This part joins a landing leg to the underside of the drone's 2 mm belly plate. One design must serve all four corners, and crews must be able to take the leg out by hand.

The datum is where the leg's axis meets the plate's underside. The leg is a 20 mm tube leaning outward at 21.5 degrees, and its end stops 9 mm along the axis. An M5 wing screw crosses it 30 mm along, from the front on front legs and from the rear on rear ones. Two pillars above the plate take M4 screws from below, 7.7 mm outboard and 20 mm fore and aft. The plate also has a hole for an M4 screw from above, 19 mm inboard. A payload plate lies 40 mm below, its edge 15 mm inboard.

Landing pushes each leg up with 530 N. Expect spray and washing. 400 a year.

The leg's angle, its screw and three fixings all have to sit true to each other, so I mill the part in one piece from 6061-T6 and anodise it.

A 43 × 50 mm flange, 5 mm thick, spreads the push over the plate. Two clearance holes let the M4 screws run up into the pillars. At the inboard edge the body is 14 mm deep, which gives the third screw 8 mm of thread.

The boss is bored 20.2 mm, from 9 to 42 mm along the axis, so the tube seats on a floor and is held over 33 mm. The boss is 25 mm wide in the plane of the lean and 30 mm across it. The extra width leaves 4.9 mm of metal for the M5 thread, about one diameter. That hole is threaded through both sides, so the same piece fits every corner.

The underside slopes from the inboard edge down to the boss. A square block would be 44 mm deep there and hit the payload plate.

CAD program (build123d, mm):

```python
"""Leg socket. Hangs from the belly plate; the leg leans out towards +x."""

import math
from build123d import *

CLEAR = {2.5: 2.9, 3: 3.4, 4: 4.5, 5: 5.5}  # clearance holes, ISO 273
LEAD_IN = 0.5  # at the mouth of each bore that takes a tube or spigot
SIDES = (-1, 1)
BELLY_Z = 365
PILLAR_X = 113
GEAR_D = 20
SKID_X = 240
FOOT_SOLE = 13
SKID_Z = GEAR_D / 2 + FOOT_SOLE  # height above the ground of the skid's centre, where the leg's axis ends
LEG_LEAN = 21.5
LEG_TOP_X = SKID_X - (BELLY_Z - SKID_Z) * math.tan(math.radians(LEG_LEAN))
LEG_BOSS, LEG_BOSS_L, LEG_SEAT, LEG_PIN, LEG_FLANGE_T, LEG_BOLT_Y, LEG_FLANGE_X = (25, 30), 42, 9, 30, 5, 20, (-25, 18)
LEG_INNER_BOLT, LEG_BORE = -19, GEAR_D + 0.2
BASE = (Align.CENTER, Align.CENTER, Align.MIN)
HANG = (Align.CENTER, Align.CENTER, Align.MAX)
CUT = Mode.SUBTRACT


def point(place, x=0, y=0, z=0):
    return [round(v, 3) for v in (place * Pos(x, y, z)).position]


def turned(outline):
    """A body of revolution about Z from its half section (r, z)."""
    return Solid.revolve(Face(Wire.make_polygon([(r, 0, z) for r, z in outline])), 360, Axis.Z)


def lead_in(d, size=LEAD_IN):
    """The cone that chamfers the mouth of a bore, which runs down from z = 0."""
    return turned([(0, 0), (d / 2 + size, 0), (d / 2 - 1, -size - 1), (0, -size - 1)])


axis = Rot(0, 180 - LEG_LEAN, 0)
(inner, outer), (w, t) = LEG_FLANGE_X, LEG_BOSS
near_end, far_end = (tuple(point(axis, s * w / 2, 0, LEG_BOSS_L)[::2]) for s in (1, -1))
knee = far_end[1] + (far_end[0] - outer) / math.tan(math.radians(LEG_LEAN))
with BuildPart() as socket:
    with BuildSketch(Plane.XZ):
        Polygon((inner, 0), (inner, -14), near_end, far_end, (outer, knee), (outer, 0), align=None)
    extrude(amount=t / 2, both=True)
    with Locations(((inner + outer) / 2, 0, 0)):
        Box(outer - inner, 2 * LEG_BOLT_Y + 10, LEG_FLANGE_T, align=HANG)
    with Locations(axis * Pos(0, 0, LEG_SEAT)):
        Cylinder(LEG_BORE / 2, LEG_BOSS_L, align=BASE, mode=CUT)
    add(axis * Pos(0, 0, LEG_BOSS_L) * lead_in(LEG_BORE), mode=CUT)
    with Locations(axis * Pos(0, 0, LEG_PIN)):
        Cylinder(2.5, t, rotation=(90, 0, 0), mode=CUT)
    with Locations(*[(PILLAR_X - LEG_TOP_X, s * LEG_BOLT_Y) for s in SIDES]):
        Cylinder(CLEAR[4] / 2, LEG_FLANGE_T, align=HANG, mode=CUT)
    with Locations((LEG_INNER_BOLT, 0)):
        Cylinder(2, 8, align=HANG, mode=CUT)
        Cylinder(3.3 / 2, 11, align=HANG, mode=CUT)

result = socket.part
```
